Body of a pneumatic gripper with two swinging jaws; 300 a year, 0 to 80 °C. Datum: centre of the rear face, x across, y through the thickness, depth forward.
- Oval piston: bore 142 x 61 mm, 56 deep, 8 bar.
- On the axis: 22 mm rod, bush 28 x 15, seal 22 x 2.5.
- Nested springs, 47 and 34.5 mm outside, at x ±40.5; front ends at depths 71 and 73.
- Jaws 27.9 mm thick on 16 mm pins at x ±70, depth 105; bushes 18 x 20 on both sides; up to 10.9 kN on one pivot.
- Crossbar 50 x 27.6 x 18 mm, centre at depths 92.5 to 113.6 in work, and at 85 during assembly.
- Rear cover: M6 at (±50, ±35.5), (-20, 35.5), (20, -35.5); air crosses at (75, -11), (76, 4).
- Mounting screws emerge at (±77, ±33).
- Front plate: four M8 on 38 x 48.
- Two G1/8 ports on one side.

Pressure, pivots and mounting all meet in this body, so it is one block of 7075-T6, 170 x 82 x 130 mm. At 300 a year it is milled from plate. Hard anodising protects it, and the bore is polished afterwards for the seal.

The oval bore leaves 10.5 mm of wall on the broad sides, 7.9 mm under a shallow recess for a position sensor, and has a 3 mm lead-in at 20° for the seal. No hole breaks its wall: the front port enters through a pocket in the floor.

The jaw slot is 28 mm wide with its floor at depth 76, which leaves cheeks of 27 mm for the pivots. Both bush seats of a pivot are bored in line from the underside and end under a 6.7 mm lip, which stops the upper bush.

Corner pockets, 18 x 18 x 54 mm, clear the mounting screws and still leave about 8 mm to the bore.

The part in build123d (millimetres):

```python
"""Housing."""

import math
from build123d import *

G18 = 9.728  # ISO 228 G1/8
THREADS = {2.5: (0.45, 2.05), 4: (0.7, 3.3), 5: (0.8, 4.2), 6: (1, 5), 8: (1.25, 6.8), 10: (1.5, 8.5), 12: (1.75, 10.2), G18: (0.907, 8.8)}  # pitch, tap drill
DRILL_POINT = 140
MOUTH, SMALL_MOUTH = 0.4, 0.2  # lead-in chamfers
EDGE = 0.3  # broken edges, and the seam between cover and housing
COAT_ROOM = 0.04  # on the diameter of a seat that is H7 once it is hard-anodised
WIDTH, THICK, LENGTH = 170, 82, 130
BEVEL, BEVEL_ANGLE = 8, 41
SLOT, SLOT_FLOOR = 28, 76
CORNER, CORNER_R, CORNER_LENGTH = 18, 9, 54
PIVOT_X = 70
PIVOT_DEPTH = 105
PIVOT_BUSH_D = 18
PIVOT_BUSH_L = 20
PIVOT_BUSH_SINK = 0.3
PIVOT_LIP_D = 16.25  # clears the pin, and stops the upper bush
PIVOT_BUSH_END = SLOT / 2 + PIVOT_BUSH_SINK + PIVOT_BUSH_L  # from the middle of the slot
SIDE_X, SIDE_DEPTH, SIDE_D, SIDE_BORE, SIDE_BORE_DEPTH = 74.5, 70, 9, 15, 9  # for ISO 4762 M8
SLEEVE_D, SLEEVE_DEPTH = 12, 4  # seat of a centring sleeve 12 h6, depth
SENSOR_W, SENSOR_LENGTH, SENSOR_SINK = 16.5, 54, 2
SENSOR_PITCH, SENSOR_ROWS, SENSOR_THREAD = 9.5, (21.5, 44), (2.5, 4.5, 6)  # a thread is size, length, drilled depth
SENSOR_EYE_D, SENSOR_EYE_DEPTH, SENSOR_EYE_SINK = 10.5, 35, 0.6
SPARE_PLACES, SPARE_THREAD = ((32, 76), (39.5, 85.5)), (4, 8, 10.5)  # depths
LABEL_L = 45
LABEL_W = 14
LABEL_T = 0.3
LABEL_DEPTH = 104
PORT_A, PORT_B = (-8, 7), (0, 59)  # Y and depth; A opens, B closes
PORT_THREAD = (G18, 10.5, 12)  # 8.5 of full thread, for ISO 1179 studs and DIN 908 plugs
PORT_THROAT, PORT_REACH = 4.2, 18  # of port B
BORE_L, BORE_W, BORE_DEPTH = 142, 61, 56  # no hole breaks its wall
LEAD_IN, LEAD_IN_ANGLE = 3, 20
SPRING_X, SPRING_PLAY = (BORE_L - BORE_W) / 2, 1
OUTER_SPRING = dict(wire=5, outer=47, coils=6.25, free=108, rear=-3.5, front=71, hand="right")  # seats by depth
INNER_SPRING = dict(wire=3.8, outer=34.5, coils=10, free=119, rear=-5.5, front=73, hand="left")
BUSH_D = 28
BUSH_FLOOR = 71.2
ROD_SEAL_SEAT = 26.2
ROD_SEAL_FLOOR = 74.5
ROD_HOLE = 22.5
INLET_X, INLET_D, INLET_FLOOR = 59, 23, 62  # a pocket in the floor, into which port B opens
CROSSING_A, CROSSING_B, CHANNEL_D = (75, -11), (76, 4), 5  # where the air of each port crosses the cover's joint
CHANNELS = ((CROSSING_A, PORT_A[1]), (CROSSING_B, PORT_B[1] - 1))  # place and length
COVER_SCREW_XS, COVER_SCREW_Y = (-50, -20, 50), 35.5
COVER_THREAD = (6, 17, 20.5)
DOWEL_XS = (-5.5, 10)
DOWEL_Y = 35
DOWEL_IN = 10
DOWEL_DRILL = 3.8
DOWEL_PRESS = 3.99
BRACKET_X, BRACKET_DEPTH, BRACKET_ANGLE = 48.5, 79, 46
BRACKET_ROW = 6.6
BRACKET_PITCH = 7
BRACKET_THREAD = (2.5, 9, 10.5)
PLATE_PITCH_X = 38
PLATE_PITCH_Y = 48
PLATE_THREAD = (8, 16, 20)
SIDES = (1, -1)
UP, DOWN, REAR, FRONT, RIGHT = (0, 1, 0), (0, -1, 0), (0, 0, -1), (0, 0, 1), (1, 0, 0)
ON_BASE = (Align.CENTER, Align.CENTER, Align.MIN)


def bracket_place(side):
    """A bracket on the broad face, with the body laid on the opposite one: here y runs against the depth, and z up through the thickness."""
    return Location((side * BRACKET_X, -BRACKET_DEPTH, THICK), (0, 0, 90 + side * (90 - BRACKET_ANGLE)))


def bracket_screws(side):
    return [bracket_place(side) * Pos(k * BRACKET_PITCH / 2, -side * BRACKET_ROW) for k in SIDES]


FACE = THICK / 2
PIVOTS = [(s * PIVOT_X, FACE, PIVOT_DEPTH) for s in SIDES]
SIDE_HOLES = [(s * SIDE_X, FACE, SIDE_DEPTH) for s in SIDES]
SENSOR_HOLES = [(s * SENSOR_PITCH / 2, FACE - SENSOR_SINK, z) for z in SENSOR_ROWS for s in SIDES]
SPARE_HOLES = [(s * x, FACE, z) for s in SIDES for x, z in SPARE_PLACES]
BRACKET_HOLES = [(p.position.X, FACE, -p.position.Y) for s in SIDES for p in bracket_screws(s)]
PORTS = [(WIDTH / 2, *port) for port in (PORT_A, PORT_B)]
COVER_SCREWS = [(s * x, s * COVER_SCREW_Y) for s in SIDES for x in COVER_SCREW_XS]
DOWELS = [(x, s * DOWEL_Y) for x, s in zip(DOWEL_XS, SIDES)]
SPRINGS = [(s * SPRING_X, 0) for s in SIDES]
PLATE_SCREWS = [(s * PLATE_PITCH_X / 2, k * PLATE_PITCH_Y / 2) for s in SIDES for k in (s, -s)]


def tan(degrees):
    return math.tan(math.radians(degrees))


def at_z(points, z):
    return [(x, y, z) for x, y in points]


def facing(normal, points):
    """Places on a face whose outward normal is given."""
    return Locations(*[Plane(origin=p, z_dir=normal).location for p in points])


def hole(*steps, mouth=MOUTH, point=False):
    """A stepped hole down from z = 0: (diameter, depth) for each step, a chamfered mouth, and the drill's point if it is blind."""
    outline, top = [(0, 0), (steps[0][0] / 2 + mouth, 0)], mouth
    for d, depth in steps:
        outline += [(d / 2, -top), (d / 2, -depth)]
        top = depth
    outline.append((0, -top - point * steps[-1][0] / 2 / tan(DRILL_POINT / 2)))
    with BuildPart(mode=Mode.PRIVATE) as cutter:
        with BuildSketch(Plane.XZ):
            Polygon(*dict.fromkeys(outline), align=None)
        revolve(axis=Axis.Z)
    return cutter.part


def tapped(size, length, drilled, seat=None, point=True):
    steps = ([seat] if seat else []) + [(size, length), (THREADS[size][1], drilled)]
    return hole(*steps, mouth=MOUTH if size > 3 else SMALL_MOUTH, point=point)


def oval(inset=0):
    """The outline of the bore, or of something that lies so far inside it."""
    with BuildSketch(mode=Mode.PRIVATE) as outline:
        SlotOverall(BORE_L - 2 * inset, BORE_W - 2 * inset)
    return outline.sketch


with BuildPart() as housing:
    Box(WIDTH, THICK, LENGTH, align=ON_BASE)
    chamfer(housing.edges() - housing.edges().filter_by(Axis.X).group_by(Axis.Z)[-1], EDGE)
    with BuildSketch(Plane.YZ):
        for s in SIDES:
            bevel = [(s * FACE, LENGTH - BEVEL * tan(BEVEL_ANGLE)), (s * FACE, LENGTH), (s * (FACE - BEVEL), LENGTH)]
            Polygon(*bevel[::s], align=None)
        with Locations((0, SLOT_FLOOR)):
            Rectangle(SLOT, LENGTH, align=(Align.CENTER, Align.MIN))
    extrude(amount=WIDTH, both=True, mode=Mode.SUBTRACT)

    # Lead-ins of the jaw slot, at the front and at both sides
    with BuildSketch(Plane.YZ):
        with Locations((0, LENGTH)):
            Trapezoid(SLOT + 2 * MOUTH, MOUTH, 45, rotation=180, align=(Align.CENTER, Align.MIN))
    extrude(amount=WIDTH, both=True, mode=Mode.SUBTRACT)
    for s in SIDES:
        with BuildSketch(Plane.YZ.offset(s * WIDTH / 2)):
            with Locations((0, SLOT_FLOOR - MOUTH)):
                Rectangle(SLOT + 2 * MOUTH, LENGTH, align=(Align.CENTER, Align.MIN))
        extrude(amount=-s * MOUTH, taper=45, mode=Mode.SUBTRACT)

    # Corner pockets, for the heads of screws through the cover
    with BuildSketch():
        with GridLocations(WIDTH, THICK, 2, 2):
            RectangleRounded(2 * CORNER, 2 * CORNER, CORNER_R)
    extrude(amount=CORNER_LENGTH, mode=Mode.SUBTRACT)

    # Cylinder, spring seats and rod gland
    extrude(oval(), amount=BORE_DEPTH, mode=Mode.SUBTRACT)
    extrude(oval(-LEAD_IN * tan(LEAD_IN_ANGLE)), amount=LEAD_IN, taper=LEAD_IN_ANGLE, mode=Mode.SUBTRACT)
    with facing(REAR, at_z(SPRINGS, BORE_DEPTH)):
        add(hole(*[(s["outer"] + SPRING_PLAY, s["front"] - BORE_DEPTH) for s in (OUTER_SPRING, INNER_SPRING)]), mode=Mode.SUBTRACT)
    with facing(REAR, [(0, 0, BORE_DEPTH)]):
        add(hole((BUSH_D, BUSH_FLOOR - BORE_DEPTH), (ROD_SEAL_SEAT, ROD_SEAL_FLOOR - BORE_DEPTH), (ROD_HOLE, SLOT_FLOOR - BORE_DEPTH)), mode=Mode.SUBTRACT)
    with facing(REAR, [(INLET_X, 0, BORE_DEPTH)]):
        add(hole((INLET_D, INLET_FLOOR - BORE_DEPTH), mouth=0), mode=Mode.SUBTRACT)

    # Rear face
    with facing(REAR, at_z(COVER_SCREWS, 0)):
        add(tapped(*COVER_THREAD), mode=Mode.SUBTRACT)
    with facing(REAR, at_z(DOWELS, 0)):
        add(hole((DOWEL_PRESS, DOWEL_IN), (DOWEL_DRILL, DOWEL_IN + 2), point=True), mode=Mode.SUBTRACT)
    for place, length in CHANNELS:
        with facing(REAR, at_z([place], 0)):
            add(hole((CHANNEL_D, length), mouth=0, point=True), mode=Mode.SUBTRACT)

    # Air ports, ISO 228 G1/8: A leads through the cover, B into the bore's floor
    with facing(RIGHT, PORTS):
        add(tapped(*PORT_THREAD, point=False), mode=Mode.SUBTRACT)
    with facing(RIGHT, PORTS[1:]):
        add(hole((PORT_THROAT, PORT_REACH), mouth=0), mode=Mode.SUBTRACT)

    # Pivot bores, with the seats of both bushes bored from the underside, and side mounting
    with facing(UP, PIVOTS):
        add(hole((PIVOT_LIP_D, THICK)), mode=Mode.SUBTRACT)
    for mouth in (-FACE, SLOT / 2):
        with facing(DOWN, [(x, mouth, z) for x, _, z in PIVOTS]):
            add(hole((PIVOT_BUSH_D, PIVOT_BUSH_END - mouth)), mode=Mode.SUBTRACT)
    with facing(UP, SIDE_HOLES):
        add(hole((SIDE_BORE, SIDE_BORE_DEPTH), (SIDE_D, THICK)), mode=Mode.SUBTRACT)
    with facing(DOWN, [(x, -FACE, z) for x, _, z in SIDE_HOLES]):
        add(hole((SLEEVE_D + COAT_ROOM, SLEEVE_DEPTH)), mode=Mode.SUBTRACT)

    # Broad face: seat of the position sensor, recess of the type plate, threads for brackets
    broad = Plane(origin=(0, FACE, 0), x_dir=RIGHT, z_dir=DOWN)
    with BuildSketch(broad):
        SlotOverall(2 * SENSOR_LENGTH, SENSOR_W, rotation=90)
    extrude(amount=SENSOR_SINK, mode=Mode.SUBTRACT)
    with BuildSketch(broad):
        SlotOverall(2 * (SENSOR_LENGTH + EDGE), SENSOR_W + 2 * EDGE, rotation=90)
    extrude(amount=EDGE, taper=45, mode=Mode.SUBTRACT)
    with BuildSketch(broad):
        with Locations((0, LABEL_DEPTH)):
            SlotOverall(LABEL_L, LABEL_W)
    extrude(amount=LABEL_T, mode=Mode.SUBTRACT)
    with facing(UP, [(0, FACE - SENSOR_SINK, SENSOR_EYE_DEPTH)]):
        add(hole((SENSOR_EYE_D, SENSOR_EYE_SINK), mouth=0), mode=Mode.SUBTRACT)
    for places, thread in ((SENSOR_HOLES, SENSOR_THREAD), (SPARE_HOLES, SPARE_THREAD), (BRACKET_HOLES, BRACKET_THREAD)):
        with facing(UP, places):
            add(tapped(*thread), mode=Mode.SUBTRACT)

    # Front face
    with facing(FRONT, at_z(PLATE_SCREWS, LENGTH)):
        add(tapped(*PLATE_THREAD), mode=Mode.SUBTRACT)

result = housing.part
```
